- Sits in the fork of a drone's folding arm root. It backs the latch spring and keeps the arm's cables off the moving latch bar.
- Datum: the arm's pivot; x outward, z up, mm.
- The fork is 20 wide. Its floor, at z = -6, starts at x = -31. Both cheeks, 5 thick, have 3.4 holes at x = -27, z = -1.
- Latch bar: z 6.2 to 12.1, x -18 to -10 at rest; it is pulled 9 inward.
- Spring: 6 outside, centred at z = 9.15. It presses on the bar at x = -16.5 and must be 19.5 long at rest. Force 4.3 to 10.2 N.
- Cable sleeve: 7.5 thick, centred at z = 18; it slides lengthwise at each fold.
- The arm's tail sweeps a radius of 20 about the pivot. It is forked: a gap 10 wide between its two prongs, midway across the fork, lets the sleeve pass.
- Wet and dusty. 960 a year.

The sleeve slides on this piece, the spring works in its bore and nobody will grease it, so I mill it from acetal. The bar itself doesn't touch it. The loads are tiny: 10 N from the spring.

It fills the fork's width and stands on the floor with a 10 mm foot, held by an M3 thread from either cheek. A 6.5 mm bore takes the spring, with its floor at x = -36, which gives the 19.5 mm. The bore's mouth is at x = -28, so the bar, drawn back to -27, just clears it.

A roof runs out over the drawn bar, 0.6 mm above it. Its top is a rounded channel, 8.4 mm wide, that leads the sleeve straight along the fork. The roof ends at x = -17.5, z = 12.7, which is 21.6 mm from the pivot and clear of the tail. At rest only 0.5 mm of the bar is still under the roof. Over the rest of it the sleeve has no support from this piece; it leaves the channel 2.15 mm above the bar's top. So the need to keep the cables off the moving bar is met only while the bar is drawn, and missed once it springs out: with the arm folded, the sleeve bends down toward the pivot and can rub on the bar.

To cure that, the roof must run on between the prongs as a tongue 8 mm wide, from x = -17.5 to -10 and z = 12.7 to 14.25. That leaves 1 mm to each prong and the same 0.6 mm over the bar. The gap is open to 8 mm from the pivot, and the tongue stays 16 mm away.

The part in FreeCAD (millimetres):

```python
"""Spring seat."""

import math

import FreeCAD as App
import Part
from FreeCAD import Vector


def outline(*corners):
    """A face through corners (x, z) or (x, z, radius)."""
    points = [Vector(c[0], 0, c[1]) for c in corners]
    bends = []
    for i, corner in enumerate(corners):
        p = points[i]
        if len(corner) == 2:
            bends.append([p])
            continue
        radius = corner[2]
        a = (points[i - 1] - p).normalize()
        b = (points[(i + 1) % len(points)] - p).normalize()
        half = a.getAngle(b) / 2
        reach = radius / math.tan(half)
        middle = (a + b).normalize() * (radius / math.sin(half) - radius)
        bends.append([p + a * reach, p + middle, p + b * reach])

    edges = []
    for i, bend in enumerate(bends):
        edges.append(Part.LineSegment(bends[i - 1][-1], bend[0]).toShape())
        if len(bend) == 3:
            edges.append(Part.Arc(*bend).toShape())
    return Part.Face(Part.Wire(edges))


def rod(at, way, d, length):
    return Part.makeCylinder(d / 2, length, Vector(*at), Vector(*way))


FORK_W = 20
TAIL_HALF = 6
BAR_T = 5.9
SLOT_TOP = 12.1
BAR_Z = SLOT_TOP - BAR_T / 2
SEAT_SCREW = (-27, -1)
SEAT_BACK, SEAT_FLOOR_X, SEAT_MOUTH, SEAT_D = -39, -36, -28, 6.5
BUNDLE_D, BUNDLE_Z = 7.5, 18  # an arm's three leads in their braided sleeve, and their height over the pivot in the bracket
GUIDE_W, GUIDE_END, GUIDE_Z = 8.4, -17.5, (12.7, 21)  # the spring seat roofs the drawn latch bar, and leads the bundle between the tail's prongs
SEAT_SIDE = [(SEAT_BACK, 4), (-32, 4, 5.2), (-32, -TAIL_HALF), (-22, -TAIL_HALF), (-22, 4), (SEAT_MOUTH, 4, 2.2), (SEAT_MOUTH, GUIDE_Z[0], 2.2), *[(GUIDE_END, z) for z in GUIDE_Z],
             (-25, GUIDE_Z[1]), (-31, 13.5, 2.2), (SEAT_BACK, 13.5)]


def across(shape, width):
    """Extrudes a side view (x, z) to that width."""
    return shape.translated(Vector(0, -width / 2, 0)).extrude(Vector(0, width, 0))


def guide_section():
    """The bundle's channel, as (y, z)."""
    r = GUIDE_W / 2
    bottom = BUNDLE_Z - BUNDLE_D / 2
    top = bottom + 2 * GUIDE_W
    left, right = Vector(0, -r, bottom + r), Vector(0, r, bottom + r)
    arc = Part.Arc(left, Vector(0, 0, bottom), right).toShape()
    sides = Part.makePolygon([right, Vector(0, r, top), Vector(0, -r, top), left])
    return Part.Face(Part.Wire([arc] + sides.Edges))


seat = across(outline(*SEAT_SIDE), FORK_W)
guide = guide_section().translated(Vector(SEAT_BACK, 0, 0))
seat = seat.cut(guide.extrude(Vector(GUIDE_END - SEAT_BACK, 0, 0)))
seat = seat.cut(rod((SEAT_FLOOR_X, 0, BAR_Z), (1, 0, 0), SEAT_D, -SEAT_FLOOR_X))
seat = seat.cut(rod((SEAT_SCREW[0], -FORK_W / 2, SEAT_SCREW[1]), (0, 1, 0), 3, FORK_W))

result = seat.removeSplitter()
Part.show(result)
```
